This is the three-finger handle of office scissors, 500,000 a year, squeezed with up to 150 N about 72 mm behind the pivot. From the pivot centre (y to the tips, z to the front), it holds a steel tang at z = 0 to 2 that reaches y = -56, with 4 mm holes at (0.5, -17) and (1, -31). A TPE lining leaves an opening of 56 x 18.6 mm from y = -45 to -101, is at least 1.2 mm thick, and continues as a 2 mm forefinger pad on the shank. A cap with an 18.5 mm flange and a ribbed skirt, 14.3 mm across, covers the pivot. Near the pivot the other half swings behind z = 0, and it needs a stop each way. Shut, its shoulder passes through (-9.8, -30) and (-9.4, -35.5), at z up to 3. At 100 degrees open, its blade's back lies through (8, -9.0) and (18.5, -9.8).

Glass-filled PP, injection moulded round the tang, gives a stiff loop, bonds to TPE and needs no fasteners: the melt fills the tang's two holes and locks there.

Near the pivot the handle stays in front of z = 0.25, so that the blades rub and not the plastic. Behind a slanting shoulder it takes its full depth, and the shoulder's nose lies where the other blade's back arrives at 100 degrees. A lug 5.5 mm long and 2.8 mm high takes the closing stop. The squeeze puts 150 x 72/33, about 330 N, on it, or 21 MPa.

The 23.4 mm boss has a 14 mm bore, which grips the cap's ribs, and an 18.7 mm recess that leaves the flange free. The hole for the lining is narrowest part-way through and opens to both faces, so the lining cannot pull out. A pocket takes the forefinger pad, with a curved hard rib left standing beside it. Low studs, 0.2 mm high, give the front of the shank a tread.

The model, in CadQuery:

```python
"""Finger handle."""

from math import cos, radians, sin

import cadquery as cq

blade_length, handle_length = 120, 107
blade_t = 2
spine_x = -9
rear_spine = [(8.5, 0), (2.5, 58)]
front_edge = [(8.5, 0), (-6, blade_length)]
tang_spur = [(-6.5, -30, 20), (-8.7, -48, 20), (-8.3, -56, 1.2), (-5.8, -56, 1.2), (-4.4, -41.5, 6)]  # carries the squeeze out of the finger loop's inner bar
front_tang = [(spine_x, 0, 10), (-6.5, -9, 10), *tang_spur, (2, -39.5, 5), (11.5, -42.5, 1.5), (8, -26, 20), (7.5, -9, 10)]
front_outline = [(*front_edge[0], 10), (*front_edge[1], 1.1), (-7.8, blade_length, 1.1), (-12.5, 109, 4), (spine_x, 26, 50), *front_tang]
key_d = 4
front_keys = [(0.5, -17), (1, -31)]
opening = 100  # the nose of each handle's shoulder meets the other blade's spine
boss_d, boss_r, boss_draft = 23.4, 0.7, 0.2
face_z = 5.5  # outer face of each boss and shank
gap = 0.25  # the plastic stands back from the shear plane
cap_d = 18.5
cap_play = 0.1
recess_z = face_z - 0.8
bore_d = 14
finger_rows = [
    ((0, 6), (0, 4), (0, 4)),
    ((-8, 3), (-6, 2), (-6, 2)),
    ((-10.5, -7), (-8.5, -7), (-8.5, -7)),
    ((-9.7, -20), (-7.5, -20), (-7.5, -20)),
    ((-8.8, -33), (-6.5, -33), (-6.5, -33)),
    ((-10, -45), (-6, -45), (-8, -45)),
    ((-14.5, -57), (-5.5, -57), (-13, -57)),
    ((-17.2, -70), (-5, -70), (-16.1, -70)),
    ((-18, -84), (-6, -84), (-16.8, -84)),
    ((-15.5, -96), (-8.5, -96), (-14.5, -95.5)),
    ((-9, -103.8), (-7, -103.5), (-8.5, -102.5)),
    ((0, -handle_length), (0, -106.3), (-0.5, -105)),
    ((10.5, -102.7), (10, -102), (8.5, -100.5)),
    ((19, -92), (18.3, -91.5), (16, -90.5)),
    ((23.2, -79.5), (22.4, -79.5), (20, -79)),
    ((23.3, -66), (22.5, -66), (20.3, -66.5)),
    ((19.5, -53), (18.7, -53.3), (17, -54)),
    ((15, -41), (14, -41.3), (13, -42)),
    ((12.3, -29), (11.2, -29), (10.3, -29)),
    ((11.1, -17), (10, -17), (9.1, -17)),
    ((10.3, -6), (9.3, -6), (8.3, -6)),
    ((7.5, 3), (6, 2), (6, 2)),
]
finger_shoulder_end, finger_nose_reach = (-9.6, -39.5), 9.5  # the shoulder behind the shank, and where it meets the rear spine
cove_line, cove_r, cove_depth = [(-7.5, -37.5), (11, -20.6)], 8, 0.25
tread_field = [(-7.3, -7.5), (-5.7, -32), (9.2, -18.5), (8.6, -6.5)]
tread_pitch, tread_size, tread_angle = 2.1, (1.5, 0.7, 0.2), 4
tread_ring_r, tread_bearings = cap_d / 2 + 0.9, range(-27, 220, 9)
lug_y, lug_w, lug_h = (-30, -35.5), 2, 2.8  # closing stop
finger_liner_rows = [
    ((3, -45.2), (3.5, -40.3), (2.5, -42)),
    ((-1.5, -47.3), (-2.5, -42.5), (-3, -44.7)),
    ((-2.9, -53), (-4.7, -51), (-7, -52.5)),
    ((-2.1, -62), (-4.1, -62), (-11, -62.5)),
    ((-1.8, -73), (-3.7, -73), (-14, -73)),
    ((-3.8, -84.5), (-5.4, -84.3), (-15, -85)),
    ((-6.2, -94.5), (-7.7, -95), (-13.2, -95)),
    ((-5.4, -99.6), (-6.4, -102.3), (-8.5, -101)),
    ((-1.5, -101.2), (0, -105.3), (-1.5, -103.6)),
    ((6, -98), (9, -101.8), (7, -99.8)),
    ((13, -88.5), (17.5, -91), (14.7, -89.7)),
    ((16.6, -76), (21.7, -78), (18.5, -76.5)),
    ((16.1, -63), (21, -63.5), (18, -62.5)),
    ((12.3, -52.8), (16.5, -51), (14.5, -51.5)),
    ((8, -47.1), (10.5, -42.8), (9.5, -44.7)),
]
pad_arc = [(13, -22.8), (2.8, -32), (-4.4, -47)]  # border of the forefinger pad
rib_arc, rib_end = [(1.9, -38.2), (8.5, -38.5), (16, -43.7)], (0.1, -42.3)  # the hard rib that the pad flows round
pad_t, pad_side_t = 2, 1.8
thumb_shoulder_end, thumb_nose_reach = (-9, -42), 12.7  # the shoulder beside the finger shank, and where it meets the front spine; its nose is blunted by 1 to bear as a stop
round_h, round_w = 2.6, 2  # greatest rounding at the widest line, and at a face
liner_t, liner_step, seat_land = 1.2, 1.2, 0.7  # finger liner at the waist, the step that a liner ends at, half the seat's waist
twist_y = -43  # behind this the loops slant to suit a right hand
clear = 20  # beyond both shanks


def ease(y, start, end):
    t = min(max((y - start) / (end - start), 0), 1)
    return t * t * (3 - 2 * t)


def finger_widest_z(x, y):
    return gap + ease(y, twist_y, -64) * (0.23 * x - 2.6)


def finger_waist_z(x, y):
    return 1 - 0.19 * x + 0.015 * y


def finger_back_z(x, y):
    return -2 + 0.08 * x + 0.068 * y


def ring(points, z):
    """Points round an outline, at a height or on a surface."""
    return [cq.Vector(x, y, z(x, y) if callable(z) else z) for x, y, *_ in points]


def grown(points, by):
    """The anticlockwise outline, moved outward."""
    flat = ring(points, 0)
    return [
        (p + (flat[(i + 1) % len(flat)] - flat[i - 1]).normalized().cross(cq.Vector(0, 0, by))).toTuple()
        for i, p in enumerate(flat)
    ]


def lifted(points, by):
    return [p + cq.Vector(0, 0, by) for p in points]


def raised(start, end, share):
    """The first ring, moved a share of the way to the heights of the second."""
    return [cq.Vector(p.x, p.y, p.z + (q.z - p.z) * share) for p, q in zip(start, end)]


def toward(start, end, share=0.6, most=clear):
    """The first ring, moved a share of the way to the second."""
    return [p + (q - p) * min(share, most / (q - p).Length) for p, q in zip(start, end)]


def rounding(middle, face):
    """Guide rings that run almost level into a face."""
    return [toward(face, raised(middle, face, 0.95), most=round_w), face]


def closed(points):
    return cq.Edge.makeSpline(points, periodic=True, parameters=list(range(len(points) + 1)))


def loft(rings, ruled=False):
    return cq.Solid.makeLoft([cq.Wire.assembleEdges([closed(points)]) for points in rings], ruled)


def skin(back, middle, front, steps=24):
    """A smooth solid with flat ends. Its wall is upright at the middle ring and follows the guide rings on each side."""
    rise = [min(round_h, 0.6 * (p.z - b.z), 0.6 * (f.z - p.z)) for b, p, f in zip(back[-1], middle, front[-1])]
    around = [k / 4 for k in range(4 * len(middle) + 1)]
    along = [k / steps for k in range(steps + 1)]
    halves = []
    for guides, side in (back, -1), (front, 1):
        upright = [p + cq.Vector(0, 0, side * h) for p, h in zip(middle, rise)]
        curves = [closed(guide).positions(around, "parameter") for guide in (middle, upright, *guides)]
        ribs = [cq.Edge.makeBezier(list(poles)).positions(along, "parameter") for poles in zip(*curves)]
        halves.append([list(row) for row in zip(*ribs)])
    wall = cq.Face.makeSplineApprox(halves[0][:0:-1] + halves[1], tol=0.02, minDeg=3)
    ends = [cq.Face.makeFromWires(cq.Wire.assembleEdges([rim])) for rim in wall.Edges() if rim.IsClosed()]
    return cq.Solid.makeSolid(cq.Shell.makeShell([wall, *ends])).fix()


def make_front_blade():
    """Blank of the front blade, with the holes that key it into the handle."""
    blank = cq.Face.makeFromWires(cq.Wire.makePolygon([cq.Vector(x, y, 0) for x, y, _ in front_outline], close=True))
    for x, y, r in front_outline:
        corner = cq.selectors.NearestToPointSelector((x, y, 0)).filter(blank.Vertices())
        blank = blank.fillet2D(r, corner)
    return (
        cq.Workplane(obj=blank)
        .wires()
        .toPending()
        .pushPoints(front_keys)
        .circle(key_d / 2)
        .extrude(blade_t)
    )


def boss():
    r = boss_d / 2
    return (
        cq.Workplane("XZ")
        .moveTo(0, gap)
        .lineTo(r, gap)
        .lineTo(r - boss_draft, face_z - boss_r + boss_draft)
        .radiusArc((r - boss_r, face_z), -boss_r)
        .lineTo(0, face_z)
        .close()
        .revolve()
    )


def cap_seat():
    """Bore and recess in a boss."""
    recess = cq.Workplane(origin=(0, 0, recess_z)).circle(cap_d / 2 + cap_play).extrude(face_z)
    return cq.Workplane().circle(bore_d / 2).extrude(face_z).union(recess)


def turned(p, angle):
    """The point, turned about the pivot."""
    c, s = cos(radians(angle)), sin(radians(angle))
    return cq.Vector(p.x * c - p.y * s, p.x * s + p.y * c, p.z)


def nose(spine, reach, angle):
    """Inner and outer end of a shoulder's nose: the other blade's spine, as it lies when the scissors are wide open."""
    heel, end = ring(spine, 0)
    along = (end - heel).normalized()
    return [turned(heel + along * t, angle) for t in (reach, clear)]


finger_nose = nose(rear_spine, finger_nose_reach, -opening)
thumb_nose = nose([(spine_x, 0), (spine_x, 1)], thumb_nose_reach, opening)


def stud(length, width, height):
    """One lens-shaped grain of a texture, rooted under the face that it stands on."""
    return (
        cq.Workplane(origin=(0, 0, -height / 4))
        .ellipse(length / 2, width / 2)
        .workplane(offset=height + height / 4)
        .ellipse(length / 3, width / 6)
        .loft()
        .val()
    )


def tread_spots():
    """Studs that lean left and right by turns, in rows on the shank and round the cap."""
    field = ring(tread_field, 0)
    sides = list(zip(field, field[1:] + field[:1]))
    for row in range(-34, 0):
        for column in range(-8, 9):
            p = turned(cq.Vector((column + row % 2 / 2) * tread_pitch, row * tread_pitch / 2, 0), tread_angle)
            if all((b - a).cross(p - a).z > 0 for a, b in sides) and p.Length > tread_ring_r:
                yield cq.Location((p.x, p.y, face_z), (0, 0, tread_angle + (45 if row % 2 else -45)))
    for k, bearing in enumerate(tread_bearings):
        yield cq.Location((0, 0, 0), (0, 0, bearing)) * cq.Location((tread_ring_r, 0, face_z), (0, 0, 55 if k % 2 else -55))


def finger_form():
    """Outer shape of the finger handle with its liner, before the loop is opened."""
    widest, front, back = (ring(points, z) for points, z in zip(zip(*finger_rows), (finger_widest_z, face_z, finger_back_z)))

    # room for the thumb shank
    thumb_room = (
        cq.Workplane(origin=(0, 0, gap))
        .polyline([finger_shoulder_end, *[(p.x, p.y) for p in finger_nose], (clear, clear), (-clear, clear), (-clear, finger_shoulder_end[1])])
        .close()
        .extrude(-clear / 2, taper=-1)
    )

    # closing stop
    x0, y0 = thumb_nose[0].x, thumb_nose[0].y
    x1, y1 = thumb_shoulder_end
    stop = [(x0 + (x1 - x0) * (y - y0) / (y1 - y0), y) for y in lug_y]
    lug = (
        cq.Workplane(origin=(0, 0, gap))
        .polyline([*stop, *[(x + lug_w, y) for x, y in stop[::-1]]])
        .close()
        .extrude(lug_h)
    )

    # cove behind the tread
    start, end = ring(cove_line, face_z + cove_r - cove_depth)
    cove = cq.Workplane(cq.Plane((start + end) * 0.5, normal=end - start)).circle(cove_r).extrude(clear, both=True)

    grain = stud(*tread_size)
    tread = cq.Workplane().newObject([grain.moved(spot) for spot in tread_spots()])

    return (
        cq.Workplane(obj=skin(rounding(widest, back), widest, rounding(widest, front)))
        .cut(thumb_room)
        .union(boss())
        .cut(cap_seat())
        .union(lug)
        .cut(cove)
        .union(tread)
    )


def seat():
    """The waisted hole in a hard loop that keys its liner in."""
    opening_waist, front_edge_points, back_edge_points = zip(*finger_liner_rows)
    back = ring(back_edge_points, finger_back_z)
    waist = ring(grown(opening_waist, liner_t), finger_waist_z)
    front = ring(front_edge_points, face_z)
    under, over, lip = lifted(waist, -seat_land), lifted(waist, seat_land), lifted(front, -liner_step)
    floor = [
        cq.Vector(x, y, min(p.z + liner_step, u.z - 0.3))
        for p, (x, y, _), u in zip(back, grown(back_edge_points, -0.15), under)
    ]
    bowl = toward(raised(over, lip, 0.2), raised(lip, over, 0.8), 0.5)
    return loft([lifted(back, -1), floor, under, over, bowl, lip, lifted(front, 1)], ruled=True)


def pad():
    """Room for the forefinger pad, over the front of the shank and down its side."""
    widest = [row[0] for row in finger_rows]
    core = loft([ring(grown(widest, -pad_side_t), -1), ring(grown(widest, -pad_side_t - 0.2), face_z - pad_t)])
    return (
        cq.Workplane(origin=(0, 0, gap))
        .moveTo(*pad_arc[0])
        .threePointArc(*pad_arc[1:])
        .lineTo(rib_end[0], pad_arc[-1][1])
        .lineTo(*rib_end)
        .lineTo(*rib_arc[0])
        .threePointArc(*rib_arc[1:])
        .lineTo(clear, rib_arc[-1][1])
        .lineTo(clear, pad_arc[0][1])
        .close()
        .extrude(face_z + 1)
        .cut(core)
    )


result = finger_form().cut(seat()).cut(pad()).cut(make_front_blade())
```
